A spring damper's end eye has to sit centred between two steel cheeks and turn quietly on the pin that crosses them. The cheeks' inner faces are 64 mm apart. The eye is 13.5 mm wide, with a 14 mm bore and 20 mm outside diameter, and the pin measures 9.95 mm. One of these pieces goes on each side of the eye. At the end of its travel the damper pushes with 1.4 kN, and it swings by a few degrees at every bump. Nobody will grease it. The pieces must stay with the damper while it is lowered between the cheeks, before the pin is in. Yearly need: 1,200, for indoor robots.

One piece can be both spacer and bearing if it runs dry on steel, which acetal does. It is turned from rod.

A spigot of 14.09 mm is pressed into the 14 mm eye, so nothing falls out when the damper is lowered in. It is 6.5 mm long; two of them leave 0.5 mm between their ends, so the shoulders always seat first. The shoulder is 16 mm across and 25 mm long. With the eye, two make 63.5 mm, and 0.5 mm of side play remains between the cheeks.

The bore is 10.2 mm, which leaves room for the press fit to close it a little. Over the two spigots' 12 mm of bearing length, 1.4 kN on the 9.95 mm pin is about 12 MPa, modest for a slow swing of a few degrees. Chamfers of 0.5 mm at both ends of the bore lead the pin in.

The model, in CadQuery:

```python
"""Long spacer."""

import cadquery as cq

lead_in = 0.5
sleeve_bore = 10.2
spacer_d = 16
spacer_ls = (15, 25)
eye_bore = 14
eye_fit = 0.09
spacer_spigot = 6.5


def turned(*profile):
    """A solid of revolution about z from (radius, z) corners."""
    return cq.Workplane("XZ").polyline(profile).close().revolve(360, (0, 0), (0, 1))


def chamfered_bore(d, length):
    r = d / 2
    return turned((0, 0), (r + lead_in, 0), (r, lead_in), (r, length - lead_in), (r + lead_in, length), (0, length))


length = spacer_ls[1]

r = (eye_bore + eye_fit) / 2
spacer = turned(
    (0, -spacer_spigot),
    (r - lead_in, -spacer_spigot),
    (r, lead_in - spacer_spigot),
    (r, 0),
    (spacer_d / 2, 0),
    (spacer_d / 2, length),
    (0, length),
).cut(chamfered_bore(sleeve_bore, length + spacer_spigot).translate((0, 0, -spacer_spigot)))

result = spacer
```
